- Drives the output gear of a small servo and carries the wheel that turns it. At stall it takes 0.36 N m from the wheel and, after losses, gives 0.32 N m to the output gear; 570 rpm free.
- Datum: top face of the gear beneath, on the same axis.
- Output gear: 32 teeth, module 0.4, 20°, shifted in 0.5 module, from 0.3 to 3.0 mm, 9.6 mm away. Reduction 2:1.
- Wheel to carry: bore 5.5 mm, 1.5 mm thick, underside at 3.3 mm.
- Bearing bush inside: 3.02 mm diameter, with a 3.6 x 0.3 mm flange at its top end; it alone touches the gear beneath.
- 7.5 mm away on the other side turn a 7.2 mm bell and, up to 0 mm, an 11.7 mm wheel.
- Fixed thrust face above: 4.95 mm.
- Greased, crash shocks. 5,000 a year.

This pinion carries the heaviest tooth load in the train: 0.32 / 0.0032 = 100 N. On 2.7 mm of shared face at module 0.4 that is about 230 MPa with a form factor of 0.4, before shock. It is turned from 16MnCr5, hobbed and case-hardened.

There are 16 teeth, shifted out half a module and trimmed to 7.5 mm over the tips, which clears the bell by 0.15 mm. They run from 0.25 to 3.3 mm, past both faces of the output gear and above the 11.7 mm wheel.

The hub above is 5.525 mm in diameter, smaller than the 5.8 mm tooth root. The hob can run out over it, and the wheel presses on until it meets the teeth. The hub is 1.6 mm long, so it stands 0.1 mm proud of the wheel as the thrust face.

Hub and 3.0 mm bore are ground in one chucking to run true. A 3.8 mm recess, 0.3 mm deep, sinks the bush's flange flush.

The model, in build123d:

```python
"""Third pinion. Its ground bore takes the bush on which it runs. The teeth's lower face is z = 0, 0.25 mm above the brief's datum."""

import math
from build123d import *

ON_BASE = (Align.CENTER, Align.CENTER, Align.MIN)
LEAD_IN = 0.3
STAGE_4 = (0.4, 16, 32, 0.015)
PRESSURE_ANGLE, SHIFT = 20, 0.5  # pinions are shifted out, wheels in
PINION_TOPPING, PINION_BACKLASH = 0.1, 0.01  # off each pinion's diameter; off each of its teeth
HUB_PRESS = 0.025
BUSH_D = 3.0
GEAR_BUSH_FLANGE_T = 0.3
GEAR_BUSH_RECESS_D = 3.8
THIRD_PINION_W, THIRD_HUB_D, THIRD_HUB_L = 3.05, 5.5, 1.6


def tip_d(stage, wheel):
    module, pinion_teeth, wheel_teeth, _ = stage
    if wheel:
        return module * (wheel_teeth + 2 - 2 * SHIFT)
    return module * (pinion_teeth + 2 + 2 * SHIFT) - PINION_TOPPING


def backlash(stage, wheel):
    return stage[3] if wheel else PINION_BACKLASH


def polar(radius, angle):
    return radius * math.cos(angle), radius * math.sin(angle)


def gear_outline(stage, wheel):
    """Involute teeth of a stage's wheel or pinion, the first on +X."""
    module, count, shift = stage[0], stage[2 if wheel else 1], -SHIFT if wheel else SHIFT
    pressure, pitch_r = math.radians(PRESSURE_ANGLE), module * count / 2
    base_r, tip_r, root_r = pitch_r * math.cos(pressure), tip_d(stage, wheel) / 2, pitch_r - module * (1.25 - shift)
    foot_r = max(base_r, root_r)
    at_base = (math.pi / 2 + 2 * shift * math.tan(pressure) - backlash(stage, wheel) / module) / count + math.tan(pressure) - pressure
    flank = []
    for r in (foot_r, (foot_r + tip_r) / 2, tip_r):
        roll = math.acos(base_r / r)
        flank.append((r, at_base - math.tan(roll) + roll))
    foot, land, step = flank[0][1], flank[-1][1], 2 * math.pi / count
    with BuildSketch() as outline:
        with BuildLine():
            for at in (k * step for k in range(count)):
                for side in (-1, 1):
                    ThreePointArc(*(polar(r, at + side * half) for r, half in flank))
                    if foot_r > root_r:
                        Line(polar(root_r, at + side * foot), polar(foot_r, at + side * foot))
                ThreePointArc(*(polar(tip_r, at + a) for a in (-land, 0, land)))
                ThreePointArc(*(polar(root_r, at + a) for a in (foot, step / 2, step - foot)))
        make_face()
    return outline.sketch


def rim(builder, z, diameter=None):
    """The edges that lie at height z; with a diameter, only the circles of that size."""
    edges = builder.edges().filter_by_position(Axis.Z, z - 1e-3, z + 1e-3).filter_by(lambda e: e.bounding_box().size.Z < 1e-3)
    if diameter is None:
        return edges
    return edges.filter_by(GeomType.CIRCLE).filter_by(lambda e: abs(2 * e.radius - diameter) < 1e-3)


with BuildPart() as pinion:
    with Locations((0, 0, THIRD_PINION_W)):
        Cylinder((THIRD_HUB_D + HUB_PRESS) / 2, THIRD_HUB_L, align=ON_BASE)
    chamfer(rim(pinion, THIRD_PINION_W + THIRD_HUB_L), LEAD_IN / 2)
    extrude(gear_outline(STAGE_4, False), THIRD_PINION_W)
    with Locations((0, 0, THIRD_PINION_W + THIRD_HUB_L)):
        CounterBoreHole(BUSH_D / 2, GEAR_BUSH_RECESS_D / 2, GEAR_BUSH_FLANGE_T)

result = pinion.part
```
